Needed: the arm through which a tension spring turns the crank shaft of a wheelchair's emergency support. The angles start at the flat on the shaft's end.

- Shaft end: 12 mm across with a flat 4.5 mm from its axis, 5.7 mm long. An M5 screw with a 15 mm washer closes it and must clamp the arm against the shaft's shoulder, which is 15.9 mm across and stands 0.2 mm beyond the bush flange.
- Behind the arm lies a bush flange, 24 mm across. The arm runs against it and limits the shaft's end play.
- The spring hooks onto a stud with an M6 thread, 28 mm from the axis at 215 degrees.
- Spring pull: 204 N at rest. Greatest torque on the way: 4.5 N m.
- It must turn the shaft without noticeable slack, for the life of the chair.
- 200 a year.

The flat on the shaft decides the thickness. It is 7.9 mm wide, but the play in the hole lets the arm turn by 1.5 to 3° before it bears, and then only the flat's edge takes the pull. For 4.5 N m that is 4,500/3.97 = 1,130 N, or 199 N per mm in a 6 mm plate, on the flat's 5.7 mm. So the edge beds into the 304 stainless steel, which yields at about 210 MPa, until a strip about 1 mm wide bears. At 3° that dent is 0.05 mm deep. The spring pulls the same way over the whole swing, so neither the play nor the dent is felt as slack. The plate also stands 0.3 mm proud of the shaft's end, so the washer clamps it, and it gives the stud 6 mm of thread.

The D-shaped hole is cut by laser with 0.1 mm of play. Stainless steel needs no plating, which would eat into that fit.

The hub is 24 mm across, as large as the bush's flange, so the whole ring takes the end thrust. From there straight flanks run to a round end of 9 mm radius about the stud. That leaves 6 mm of metal round the thread.

Tumbling takes off the burrs.

The model, in OpenSCAD:

```openscad
// Spring lever.

$fn = 96;

CRANK_STUB = 12;
PLAIN_BUSH = [16, 18, 24, 12, 1];
SPRING_ARM = 28;
SPRING_TURN = 35;
SPRING_LEVER_T = 6;
SPRING_FLAT = 4.5;

function polar(r, angle) = [r * cos(angle), r * sin(angle)];

module stub_hole() {
    r = CRANK_STUB / 2 + 0.1;
    intersection() {
        circle(r);
        translate([SPRING_FLAT + 0.1 - 3 * r, -2 * r])
            square([3 * r, 4 * r]);
    }
}

linear_extrude(SPRING_LEVER_T)
    difference() {
        hull() {
            circle(PLAIN_BUSH[2] / 2);
            translate(polar(SPRING_ARM, 180 + SPRING_TURN)) circle(9);
        }
        stub_hole();
        translate(polar(SPRING_ARM, 180 + SPRING_TURN)) circle(3);
    }
```
